- The sliding jaw of an eyelash curler carries a soft pad up against a fixed plate.
- Datum: top of the jaw's floor, midway between two guide posts; x forward.
- Posts: 2.5 mm round, 31 mm apart, leaning 22° forward from square to the floor. Their tips, 2.6 mm across, pass through at assembly. The jaw slides 8.8 mm, the last 0.6 mm of it squeezing the pad, and must rock about 2° without binding.
- Pad: rubber strip on an arc of 16.3 mm radius, its middle 11.3 mm ahead of the posts. Its foot is 2.9 mm wide (3.2 mm over two beads) and 2.2 mm deep. It must hold without glue and pull out by hand.
- Link: two 2.2 mm wire ends welded to the underside at x 8.9, 8.5 mm each side of the middle.
- Load: 40 N along the pad.
- Keep the head within 40 mm across.
- Damp, near the eye; 500,000 a year.

A pad that must stay in without glue needs side walls, so the jaw is a curved channel, drawn from 0.6 mm DC01 strip and nickel plated. It is 4 mm wide outside and 2.8 mm inside, which squeezes the foot by 0.1 mm and the beads by 0.4 mm. The walls stand 2.2 mm above the floor, level with the foot's top.

At each end the channel becomes a 5 mm round eye, which makes the head 36 mm wide. The walls drop there to 1.4 mm overall, to leave the leaning posts room. Only the floor's 0.6 mm bears on a post, so the jaw can rock without binding.

A post at 22° needs 2.5 / cos 22° + 0.6 × tan 22° = 2.94 mm fore and aft. The holes are therefore oval, 3.2 by 2.8 mm. They are pierced after drawing, which would otherwise move them.

The floor stays whole under the link, so the wire ends push on solid metal.

CAD program (FreeCAD, mm):

```python
"""Jaw."""

import math

import FreeCAD as App
import Part
from FreeCAD import Vector

POST_Y = 15.5
JAW_BULGE, JAW_W, JAW_H = 11.3, 4, 2.8
EYE_D, EYE_H, EYE_BLEND, RAMP_FROM, RAMP_TO = 5, 1.4, 3, 1.5, 3.7
JAW_T, JAW_CORNER_R = 0.6, 0.5
EYE_HOLE, HOLE_STRETCH = 2.8, 0.4  # oval, as the posts pass at a slant
EYES = [(0, -POST_Y), (0, POST_Y)]


def jaw_form(inset, height):
    """The outside of the drawn channel, or with an inset its inside."""
    bow_r = (POST_Y**2 + JAW_BULGE**2) / (2 * JAW_BULGE)
    bow_x = JAW_BULGE - bow_r
    half_w = JAW_W / 2 - inset
    eye_r = EYE_D / 2 - inset
    blend_r = EYE_BLEND + inset
    z = inset - JAW_T

    eye = Vector(0, POST_Y, z)
    eye_angle = math.atan2(POST_Y, -bow_x)
    reach = eye_r + blend_r  # from the eye to the centre of a blend

    walls, blends = [], []
    for side in (1, -1):  # outer wall, inner wall
        wall_r = bow_r + side * half_w
        ring_r = wall_r + side * blend_r
        angle = eye_angle - math.acos(
            (bow_r**2 + ring_r**2 - reach**2) / (2 * bow_r * ring_r)
        )
        ray = Vector(math.cos(angle), math.sin(angle), 0)
        centre = Vector(bow_x, 0, z) + ray * ring_r
        wall_end = Vector(bow_x, 0, z) + ray * wall_r
        eye_end = eye + (centre - eye) * (eye_r / reach)
        to_middle = ((wall_end + eye_end) * 0.5 - centre).normalize()

        blends.append((wall_end, centre + to_middle * blend_r, eye_end))
        walls.append(
            (
                Vector(wall_end.x, -wall_end.y, z),
                Vector(JAW_BULGE + side * half_w, 0, z),
                wall_end,
            )
        )

    eye_tip = eye + Vector(-math.sin(eye_angle), math.cos(eye_angle), 0) * eye_r
    eye_arc = (blends[0][2], eye_tip, blends[1][2])

    # round the plan: outer wall, one eye, inner wall, other eye
    end = [blends[0], eye_arc, blends[1]]
    other_end = [tuple(Vector(p.x, -p.y, p.z) for p in arc) for arc in reversed(end)]
    arcs = [walls[0]] + end + [walls[1]] + other_end

    plan = Part.Face(Part.Wire([Part.Arc(*arc).toShape() for arc in arcs]))
    form = plan.extrude(Vector(0, 0, height))
    bottom = [e for e in form.Edges if e.BoundBox.ZMax < z + 0.01]
    return form.makeFillet(JAW_CORNER_R + JAW_T - inset, bottom)


def eye_hole(x, y):
    """An oval hole, long in x, through the floor of an eye."""
    r, dx, z = EYE_HOLE / 2, HOLE_STRETCH / 2, -JAW_T
    a, b = Vector(x - dx, y - r, z), Vector(x + dx, y - r, z)
    c, d = Vector(x + dx, y + r, z), Vector(x - dx, y + r, z)
    outline = Part.Wire(
        [
            Part.LineSegment(a, b).toShape(),
            Part.Arc(b, Vector(x + dx + r, y, z), c).toShape(),
            Part.LineSegment(c, d).toShape(),
            Part.Arc(d, Vector(x - dx - r, y, z), a).toShape(),
        ]
    )
    return Part.Face(outline).extrude(Vector(0, 0, 2 * JAW_T))


# the walls fall to the eyes
ramp_y = POST_Y + EYE_D
ramp_points = [(-EYE_D, EYE_H), (RAMP_FROM, EYE_H), (RAMP_TO, JAW_H), (-EYE_D, JAW_H)]
ramp_outline = [Vector(x, -ramp_y, z - JAW_T) for x, z in ramp_points]
ramps = Part.Face(Part.makePolygon(ramp_outline + ramp_outline[:1])).extrude(
    Vector(0, 2 * ramp_y, 0)
)

jaw = jaw_form(0, JAW_H).cut(jaw_form(JAW_T, JAW_H)).cut(ramps)
for x, y in EYES:
    jaw = jaw.cut(eye_hole(x, y))

result = jaw.removeSplitter()
Part.show(result)
```
